Front half of a tilting camera's housing on a drone.

- Datum: origin on the tilt axis, z along the lens, y up, x across.
- Rear half: meets this one at z 0. Two 1.7 mm screws come through it at (±12.2, -9.6) and reach 4.5 mm past the joint.
- Shafts: both halves clamp flats 5 mm apart on 6.5 mm collars, from x ±13 to ±15.
- Sensor: 19 mm square up to z 1.7; its lens is 14 across and ends at z 10.7. It hangs softly and may sway 0.8 mm. The eyes of its suspension, at (±11.9, ±5.9), sit on the rear half's pins and end at z 5.5.
- Lens hood: 24.4 across, with a spigot 18 x 1; seat at z 12.5.
- End stop: fixed lugs from x ±15.35 to ±16.5, with a face 5.7 mm behind the axis, must halt the camera at 33° up against 50 mNm.
- Cheeks stand at x ±16.7.
- Drizzle and dust; 2,000 a year.

The housing must shut round a sensor that hangs loose, and close on both shafts at once. Splitting it through the tilt axis does both: notches in this half's rim grip one side of each shaft's flats. They follow the collar: a round 6.6 across, with a flat bottom 2.5 from the axis. Square notches would leave two corners open beside each shaft, up to 0.9 mm across, and let in drizzle and dust. The rear half has square ones, and its designer is asked for this same round and flat: without them, drizzle and dust get in on that side of the joint.

It is moulded in PC-ABS with walls of 1.15 mm, and draws straight along the lens. The sprue sits on the barrel's end, where the hood hides its mark. An 18.1 mm hole takes the hood's spigot with room for glue.

Four ribs in the barrel end at radius 7.8, which is 0.8 mm clear of the lens. They catch it in a knock and otherwise leave it free. Ribs on the side walls end at z 5.5 and keep the suspension's eyes on their pins.

A rib on each side, 7.5 to 10.5 mm above the axis, meets the fixed lug at 33°. There the contact is 10.5 x cos 33° = 8.8 mm above the axis, so 50 mNm makes 5.7 N over the two ribs. The screws bite in pilots 8 deep, in the lower corners. For the screws alone 5.2 would do, but beyond that these corners would be solid and nearly 4 mm thick, over three times the wall, and would show sinks. The deeper pilots core the lumps out, and leave about 1.1 mm of skin ahead of them. Beside them up to 2.2 mm stays, nearly twice the wall, so a faint sink may still show there.

CAD program (FreeCAD, mm):

```python
"""Camera front."""

import math
import FreeCAD as App
import Part
from FreeCAD import Vector

RIB = 0.9
DRAFT = 0.6
LEAN = math.tan(math.radians(DRAFT))
GLUE_GAP = 0.05
STOP_X, STOP_RADII, STOP_LENGTH = (15.35, 16.3), (7.5, 10.5), 6  # ribs on the camera's sides meet a lug on the shell
CAMERA_HALF = 15
CAMERA_HEIGHT = 12.4
CAMERA_WALL = 1.15
CAMERA_ROWS = [(0, 15, 12.4, 12.4), (3, 14.95, 11.7, 12.35), (6, 14.8, 9.8, 12.2), (8.5, 14.5, 7, 11.3), (10.5, 14, 3.5, 9)]  # (ahead, half width, up, down)
BARREL_D = 23.6
BARREL_END = 12.5
HOOD_SPIGOT = 18
MODULE_Y = (-1.7, 7.3)
LENS_D = 14
SWAY, LENS_RIB_TOP = 0.8, 11.4  # the module hangs this far clear of the ribs that catch it in a knock
CRADLE_WALL = 0.8
CRADLE_HEIGHT = 3
CRADLE_EYES = [(i * 11.9, j * 5.9) for i in (-1, 1) for j in (-1, 1)]
CRADLE_PIN_D = 1.3
CAMERA_SCREWS = [(12.2, -9.6), (-12.2, -9.6)]
COLLAR_D = 6.5
FLATS = 5
TRUNNION_X = (13, 15, 17.4)  # inner end, end of the flats, bearing shoulder
SMALL_PILOT = 1.35
SMALL_BOSS = 3.6
ENDS = (-1, 1)
CRADLE_Z = CRADLE_WALL - MODULE_Y[0]


def oblong(x0, x1, y0, y1, z, r=0.0):
    """A level rectangle at height z, with corners of radius r."""
    (x0, x1), (y0, y1) = sorted((x0, x1)), sorted((y0, y1))
    if not r:
        return Part.makePolygon([Vector(x0, y0, z), Vector(x1, y0, z), Vector(x1, y1, z), Vector(x0, y1, z), Vector(x0, y0, z)])
    s = r * (1 - math.sqrt(0.5))
    corners = [  # start, middle and end of each corner's arc
        [(x1 - r, y0), (x1 - s, y0 + s), (x1, y0 + r)],
        [(x1, y1 - r), (x1 - s, y1 - s), (x1 - r, y1)],
        [(x0 + r, y1), (x0 + s, y1 - s), (x0, y1 - r)],
        [(x0, y0 + r), (x0 + s, y0 + s), (x0 + r, y0)],
    ]
    corners = [[Vector(x, y, z) for x, y in corner] for corner in corners]
    edges = []
    for i, corner in enumerate(corners):
        edges.append(Part.LineSegment(corners[i - 1][2], corner[0]).toShape())
        edges.append(Part.Arc(*corner).toShape())
    return Part.Wire(edges)


def rib(x0, x1, y0, y1, tip, root):
    """A drafted rib or notch: x0..x1 by y0..y1 at height tip, growing toward height root."""
    g = abs(root - tip) * LEAN
    (x0, x1), (y0, y1) = sorted((x0, x1)), sorted((y0, y1))
    return Part.makeLoft([oblong(x0, x1, y0, y1, tip), oblong(x0 - g, x1 + g, y0 - g, y1 + g, root)], True, True)


def block(x0, x1, y0, y1, z0, z1):
    return Part.makeBox(abs(x1 - x0), abs(y1 - y0), abs(z1 - z0), Vector(min(x0, x1), min(y0, y1), min(z0, z1)))


def posts(spots, d, tip, root):
    """Drafted posts or cored holes: diameter d at height tip, growing toward height root."""
    radii = (d / 2, d / 2 + abs(root - tip) * LEAN)
    if tip > root:
        radii = radii[::-1]
    return [Part.makeCone(radii[0], radii[1], abs(root - tip), Vector(x, y, min(tip, root))) for x, y in spots]


def pilots(spots, d, mouth, floor, lead_in=0.3):
    """Cored holes for screws or inserts, with a lead-in."""
    way = math.copysign(1, floor - mouth)
    holes = posts(spots, d - abs(floor - mouth) * LEAN, floor, mouth)
    return holes + [Part.makeCone(d / 2 + lead_in, d / 2 - lead_in / 3, 0.4, Vector(x, y, mouth), Vector(0, 0, way)) for x, y in spots]


def camera_body(inset):
    rows = CAMERA_ROWS if not inset else [(ahead - inset * (ahead / CAMERA_ROWS[-1][0]) ** 2, half - inset, up - inset * (1 + ahead / 25), down - inset)
                                          for ahead, half, up, down in CAMERA_ROWS]
    sections = [oblong(-half, half, -down, up, ahead, 2.5 - inset) for ahead, half, up, down in rows]
    return Part.makeLoft(sections, True, False, False, 8)


def trunnion_notches(depth):
    """They follow the collars: round, with a flat bottom at depth."""
    collar = Part.makeCylinder(COLLAR_D / 2 + 0.05, 4 * CAMERA_HALF, Vector(-2 * CAMERA_HALF, 0, 0), Vector(1, 0, 0))
    return [collar.common(block(way * (TRUNNION_X[0] - 0.5), way * (CAMERA_HALF + 1), -COLLAR_D, COLLAR_D, 0, depth)) for way in ENDS]


def stop_ribs(up, length):
    return [block(way * (CAMERA_HALF - 0.8), way * STOP_X[1], *[up * r for r in STOP_RADII], 0, length) for way in ENDS]


def corner_bosses(root):
    """The screws' bosses, which fill the housing's two lower corners."""
    bosses = []
    for x, y in CAMERA_SCREWS:
        way = math.copysign(1, x)
        sections = [oblong(x - way * r, way * 2 * CAMERA_HALF, y + r, -2 * CAMERA_HEIGHT, z, r)
                    for z, r in ((0, SMALL_BOSS / 2), (root, SMALL_BOSS / 2 + abs(root) * LEAN))]
        bosses.append(Part.makeLoft(sections, True, True))
    return bosses


def eye_ribs(z, root):
    """Ribs on the side walls, whose ends at z shut the cradle's eyes in."""
    return [rib(x - math.copysign(CRADLE_PIN_D / 2 + 0.5, x), math.copysign(CAMERA_HALF, x), y - RIB / 2, y + RIB / 2, z, root)
            for x, y in CRADLE_EYES]


cradle_top = CRADLE_Z + CRADLE_HEIGHT

room = camera_body(CAMERA_WALL)
room = room.fuse(posts([(0, 0)], BARREL_D - 2 * CAMERA_WALL, BARREL_END - CAMERA_WALL, 0)).removeSplitter()
for solid in corner_bosses(BARREL_END) + eye_ribs(cradle_top, BARREL_END):
    room = room.cut(solid)

stop_r = LENS_D / 2 + SWAY
lens_rib = Part.makeLoft([oblong(stop_r + lead_in, BARREL_D / 2 - 0.5, -half, half, z)
                          for z, lead_in, half in ((cradle_top + SWAY, 0.08, RIB / 2), (LENS_RIB_TOP, 0, RIB / 2 + 0.08))], True, True)

front = camera_body(0)
front = front.fuse(posts([(0, 0)], BARREL_D, BARREL_END, 0) + stop_ribs(1, STOP_LENGTH / 2)).removeSplitter()
front = front.cut(room)
front = front.cut(Part.makeCylinder(HOOD_SPIGOT / 2 + GLUE_GAP, BARREL_END))
front = front.fuse([lens_rib.rotated(Vector(0, 0, 0), Vector(0, 0, 1), angle) for angle in (45, 135, 225, 315)])
for solid in pilots(CAMERA_SCREWS, SMALL_PILOT, 0, 8):  # deeper than the screws need, to core out the corners
    front = front.cut(solid)
for solid in trunnion_notches(FLATS / 2):
    front = front.cut(solid)

result = front.removeSplitter()
Part.show(result)
```
